- Holds the stator and rear rotor bearing of a robot joint; 2,400 a year.
- Datum: front plate's face, z toward the rear. The plate has a 66 mm centring recess, 1.5 mm deep.
- Housing web: z = 3 to 8, bore 66.04 mm; ahead of it the housing is 84 mm wide.
- Eight M4 clamp web and bell to the plate at radius 37, at 16° and 76° and each quarter turn on. Dowel: 4 mm, radius 36.5, 136°. M2 threads in the plate: same radius, 46°, 226°, 316°.
- Stator: 60 mm, z = 3 to 27; windings to 30.
- Bearing: 26 × 5 mm from z = 31.5, with a 0.8 mm spring behind.
- Rear face, z = 38.5: M2.5 pillars at radius 24.5 (15°, 135°, 255°); 5 mm sliding pin at 21.5 (195°), M2.5 posts 9 mm either side; 6 mm lead tube at 23 (58°); M2.5 heat bridge at 23.75 (36°).
- Twelve M3 screws, evenly spaced on a 76 mm circle, and their key must pass the bell from the rear.
- Clamped joint torque: 107 N m.

Stator bore, bearing seat and pilot must share one axis, so the bell is turned, in 6061-T6, which also leads the motor's heat to the housing.

- The bore is 60.06 mm, which leaves a glue film round the stator. A step 0.78 mm narrower in radius stops the stack at z = 27.
- The front pilot has 0.006 mm of play. The land under the web is 66 mm across, and behind it the bell shrinks to 65.4 mm so the housing slides on easily.
- The bearing seat opens forward. The spring rests on a lip of 23 mm bore behind it.
- The 3 mm flange is clamped between web and plate. Twelve notches, 12 mm wide, begin at radius 34.9 and clear the 5.5 mm screw heads by 0.35 mm. The lugs between them take the eight M4, the dowel and three countersunk M2.
- The 7 mm end wall guides the sliding pin and gives the M2.5 threads 5.2 mm without breaking through.

CAD program (build123d, mm):

```python
"""Large motor bell. The front plate's face, z = 0 in the brief, lies at z = 37 here."""

import math
from collections import namedtuple
from build123d import *

SLIP = 0.04
BOND = 0.06
LEAD = 0.4
TRUE = 0.006  # on diameter, at each pilot that centres a part of a strain wave gear: three in a row leave 0.018 of run-out
PITCH = {1.6: 0.35, 2: 0.4, 2.5: 0.45, 3: 0.5, 4: 0.7, 5: 0.8, 6: 1}
CLEAR = {1.6: 1.8, 2: 2.4, 2.5: 2.9, 3: 3.4, 4: 4.5, 5: 5.5, 6: 6.6}
SUNK_HEAD = 2.24  # ISO 10642: head over thread
DOWEL_D = 4
BOARD_T = 1.6
WEB_T = 5
SEAL_W = 2.5
SHIELD_T = 6
BELL_SPIGOT = 1.5
BELL_FLANGE_T = 3
BELL_END_T = 7
BELL_WALL = 3
NOTCH_W, NOTCH_IN, NOTCH_ROUND, RETAINER_SUNK = 12, 3.1, 3, 0.15
END_TURN = 3
BEARING_RO = 13
BEARING_W = 5
BEARING_LIP_R = 11.5
WAVE_T = 0.8
TUBE_BEARING_W = 4
HUB_TOP = 11.2
CLUTCH_SPRING_H = 1.6
BRAKE_ANGLE = 195
BRAKE_R = 21.5
BRAKE_POST_Y = 9
PIN_STEM_R = 2.5
TRACK_T = 1.5
READ_GAP = 1.3
ENCODER_HUB_T = 5
ENCODER_HUB_LIP = 0.8
OUTPUT_SHIM = (5.1, 5.95, 0.9)
PILLAR_R = 24.5
PILLAR_ANGLE = 15
PILLAR_LOW = 14
LEADS_ANGLE, LEADS_R, LEADS_HOLE = 58, 23, 5
LEAD_GUIDE_R = 3
LEAD_GUIDE_SEAT = 5
SINK_ANGLE = 36
SINK_POST_RI = 20
SINK_POST = (7.5, 10)
TUBE_BEARING_Z = HUB_TOP - TUBE_BEARING_W
ENCODER_HUB_Z = PILLAR_LOW + BOARD_T + READ_GAP + TRACK_T
CAP_SCREW_IN = 4


class JointSize:
    """One of the two sizes of joint."""

    def __init__(self, name, **sizes):
        self.name = name
        vars(self).update(sizes)
        self.skirt_r = self.reducer_r + 1
        self.seal_r = self.reducer_r + SEAL_W
        self.circle_r = self.reducer_r - 3
        self.bell_r = self.stator_r + BELL_WALL
        self.lug_r = self.bell_r + 4
        self.web_r = self.bell_r + SLIP / 2
        self.stator_z = self.reducer_top + SHIELD_T + BELL_SPIGOT
        self.web_z = self.stator_z + BELL_FLANGE_T
        self.bush_z = self.tube_foot - 1
        self.tube_top = self.bell_top + ENCODER_HUB_Z + ENCODER_HUB_T - ENCODER_HUB_LIP - OUTPUT_SHIM[2]
        self.shaft_top = self.bell_top + TUBE_BEARING_Z - 0.5
        self.cap_circle_r = self.r - CAP_SCREW_IN
        self.clutch_fitted = CLUTCH_SPRING_H - (self.clutch_springs - 1) * self.clutch_strip  # they nest, so their forces add


LARGE = JointSize(
    "Large", r=45, axis_z=64, branch=54, top=111, ring_w=9,
    bore_r=41, reducer_r=41, ring_top=15, reducer_top=29.5, race_r=31.5, race_depth=2.5, spline_r=35, spline_circle_r=31, flexspline_r=24.6,
    pilot_r=32, spigot_r=31.5, tube_foot=-2, hub_top=3.2, stator_r=30, rotor_r=18.5, stack=24, bell_top=75.5,
    screws=12, screw_length=22, spline_screws=16, spline_screw_length=16, spline_thread=6.3,
    dowel_angle=0, notch_angle=1, lug_angles=(16, 76), lug_dowel_angle=136, lug_screw=4, lug_hole=4.3, web_face_r=41.2,
    rated=61, peak=107, motor_torque=0.85, amps=5.3, stator_grams=350, rotor_grams=145,
    clutch_springs=2, clutch_strip=0.35, clutch_force=55, clutch_free=2.9, clutch_grams=0.55)
DOWN = (Align.CENTER, Align.CENTER, Align.MAX)


def polar(r, angle):
    return r * math.cos(math.radians(angle)), r * math.sin(math.radians(angle))


def circle_of(r, count, start=None):
    """Evenly spaced spots; unless a start is given they straddle the x axis."""
    return [polar(r, (180 / count if start is None else start) + 360 * k / count) for k in range(count)]


def chamfered(points):
    """An outline whose corners (a, b, chamfer) are broken by that much."""
    out = []
    for k, p in enumerate(points):
        if len(p) == 2:
            out.append(p)
            continue
        for q in (points[k - 1], points[(k + 1) % len(points)]):
            share = p[2] / math.dist(p[:2], q[:2])
            out.append((p[0] + (q[0] - p[0]) * share, p[1] + (q[1] - p[1]) * share))
    return out


def half_section(points):
    """The sketch of a round piece, from corners (r, z) or (r, z, chamfer)."""
    with BuildSketch(Plane.XZ) as sketch:
        with BuildLine():
            Polyline(*chamfered(points), close=True)
        make_face()
    return sketch.sketch


def above(z):
    return Plane.XY.offset(z)


Holes = namedtuple("Holes", "kind face spots d depth through pitch", defaults=(0, False, None))


def pilot_of(holes):
    """Diameter and depth that are drilled before tapping or reaming."""
    if holes.kind == "tap":
        pitch = holes.pitch or PITCH[holes.d]
        return holes.d - pitch, holes.depth + 2 * pitch
    return holes.d - 0.2, holes.depth + 0.6


def drill(*patterns):
    """Cuts hole patterns in the part that is being built."""
    for holes in patterns:
        with Locations(*[holes.face.location * Pos(*spot) for spot in holes.spots]):
            if holes.kind == "sink":
                Cone(0, holes.d / 2, holes.d / 2, align=DOWN, mode=Mode.SUBTRACT)
                continue
            Cylinder(holes.d / 2, holes.depth, align=DOWN, mode=Mode.SUBTRACT)
            if holes.kind in ("tap", "ream") and not holes.through:
                d, depth = pilot_of(holes)
                Cylinder(d / 2, depth, align=DOWN, mode=Mode.SUBTRACT)


def lug_spots(s):
    """The screws between a joint and its housing. By friction alone the eight M4 carry 160 N m or more."""
    return [spot for angle in s.lug_angles for spot in circle_of(s.lug_r, 4, angle)]


def lug_dowel(s):
    return [polar(s.lug_r - 0.5, s.lug_dowel_angle)]


def bell_retainers(s):
    return circle_of(s.lug_r - 0.5, 4, s.lug_dowel_angle)[1:]


RETAINER_SINK = 2 * (SUNK_HEAD + RETAINER_SUNK)


def notches(s):
    """The sketch of the gaps between the lugs of front plate and bell, through which the output screws and their key pass."""
    with BuildSketch() as gaps:
        with PolarLocations(s.circle_r - NOTCH_IN, s.screws, s.notch_angle):
            RectangleRounded(NOTCH_W, NOTCH_W, NOTCH_ROUND, align=(Align.MIN, Align.CENTER))
    return gaps.sketch


def motor_bell_profile(s):
    foot, floor, stack_top = s.stator_z - BELL_SPIGOT + 0.2, s.bell_top - BELL_END_T, s.stator_z + END_TURN + s.stack
    spigot_r, rim_r, seat_top = s.bell_r - TRUE / 2, s.reducer_r - 0.25, floor + BEARING_W + WAVE_T
    return [(s.stator_r + BOND / 2, foot, LEAD), (spigot_r, foot, 0.3), (spigot_r, s.stator_z), (rim_r, s.stator_z, 0.3), (rim_r, s.web_z, LEAD), (s.bell_r, s.web_z),
            (s.bell_r, s.web_z + WEB_T), (s.bell_r - 0.3, s.web_z + WEB_T + 1.5), (s.bell_r - 0.3, s.bell_top, 0.8),  # the land that centres the housing
            (BEARING_LIP_R, s.bell_top), (BEARING_LIP_R, seat_top), (BEARING_RO, seat_top), (BEARING_RO, floor, LEAD),
            (s.stator_r - 0.75, floor), (s.stator_r - 0.75, stack_top), (s.stator_r + BOND / 2, stack_top)]


BRAKE = Rot(0, 0, BRAKE_ANGLE) * Pos(BRAKE_R, 0, 0)
BRAKE_POSTS = [tuple((BRAKE * Pos(0, y, 0)).position)[:2] for y in (BRAKE_POST_Y, -BRAKE_POST_Y)]
PILLARS = circle_of(PILLAR_R, 3, PILLAR_ANGLE)
LEADS_AT, SINK_SCREW = polar(LEADS_R, LEADS_ANGLE), polar(SINK_POST_RI + SINK_POST[0] / 2, SINK_ANGLE)


def motor_bell_holes(s):
    top = above(s.bell_top)
    return [Holes("drill", above(s.web_z), lug_spots(s), CLEAR[s.lug_screw], BELL_FLANGE_T, True),
            Holes("ream", above(s.web_z), lug_dowel(s), DOWEL_D + 0.05, BELL_FLANGE_T, True),
            Holes("tap", top, [*PILLARS, *BRAKE_POSTS, SINK_SCREW], 2.5, 5.2),
            Holes("ream", top, [polar(BRAKE_R, BRAKE_ANGLE)], 2 * PIN_STEM_R, BELL_END_T, True),
            Holes("flat", top, [LEADS_AT], LEADS_HOLE, BELL_END_T + 1),
            Holes("flat", top, [LEADS_AT], 2 * LEAD_GUIDE_R + 0.1, LEAD_GUIDE_SEAT)]


def bell_retainer_holes(s):
    return Holes("drill", above(s.web_z), bell_retainers(s), CLEAR[2], BELL_FLANGE_T, True)


s = LARGE

with BuildPart() as bell:
    revolve(half_section(motor_bell_profile(s)), Axis.Z)
    extrude(notches(s), s.bell_top, mode=Mode.SUBTRACT)
    drill(*motor_bell_holes(s), bell_retainer_holes(s), Holes("sink", above(s.web_z), bell_retainers(s), RETAINER_SINK))

result = bell.part
```
